This part carries the thumb's push past a pipette's motor, from a button to a tip-ejecting sleeve's link, over a 6 mm stroke that must end against the lower guide plate both ways. Measured at rest from that plate's underside toward the button, the plates of a one-piece frame lie at 0 to 2.4 and 39.2 to 41.5 mm, with 3.24 mm holes and a return spring, 3.4 mm inside, above them; the button's blind 2.92 mm socket at 66 to 73.5 mm; and the link's flat anvil at -5.5 mm, with jaws 1.5 to 2.8 mm above it that snap on sideways through a 1.3 mm throat into a 1.9 mm seat. A stop under the lower plate may be 7 mm across and 0.75 thick; the thumb gives up to 25 N, 13 mm off the axis, the handle is wiped with ethanol, and 10,000 are needed a year.

The rod must enter through two 3.24 mm holes, yet stop at both ends of its stroke. A turned collar could not reach the space between the plates, so a 0.6 mm retaining clip, 6 mm above the lower plate at rest, is pushed into a groove 2.3 mm in diameter there. A second clip lies under that plate.

It is turned from 3 mm stainless 303 bar, which cuts freely and stands ethanol. The bar's own surface slides in the guides with 0.24 mm of play. The off-centre thumb bends it most above the upper plate: 25 x 13 = 325 N mm over 2.65 mm³ is 123 MPa, about half its yield strength.

A neck 1.8 mm across and 1.85 mm long takes the link's jaws. The 1.3 mm head below it pushes on the anvil and pulls the link back.

The top 7.5 mm of the 79 mm presses into the button 0.08 mm tight, behind a 0.3 mm chamfer.

The part in CadQuery (millimetres):

```python
"""Ejector rod. z = 0 is its end on the link's anvil, 5.5 mm below the lower plate's underside; Z runs toward the button.
FOOT_X, ROD_X and CLIPS_X are places along the pipette, on which that underside lies at 137."""

import cadquery as cq

FOOT_X = 137
PLATE_T = 2.5
PLATE_DRAFT = 0.01
ROD_Z, ROD_D, ROD_X, ROD_L, EJECT = 16, 3, 131.5, 79, 6
ROD_HEAD, ROD_NECK_D, ROD_NECK_L = 1.3, 1.8, 1.85
CLIP_D, CLIP_T, CLIP_GROOVE = 2.3, 0.6, 0.7  # DIN 6799
CLIPS_X = [FOOT_X + PLATE_T - (ROD_Z - 3) * PLATE_DRAFT + EJECT, FOOT_X - CLIP_T]  # the stops, pressed and at rest
ROD_GROOVES = [(ROD_HEAD, ROD_NECK_L, ROD_NECK_D), *((x - ROD_X - 0.05, CLIP_GROOVE, CLIP_D) for x in CLIPS_X)]  # from, width, diameter

rod = cq.Workplane("XY").circle(ROD_D / 2).extrude(ROD_L).edges("%CIRCLE").chamfer(0.3)
for z, width, d in ROD_GROOVES:
    groove = cq.Workplane("XY").workplane(offset=z).circle(ROD_D).circle(d / 2).extrude(width)
    rod = rod.cut(groove)

result = rod
```
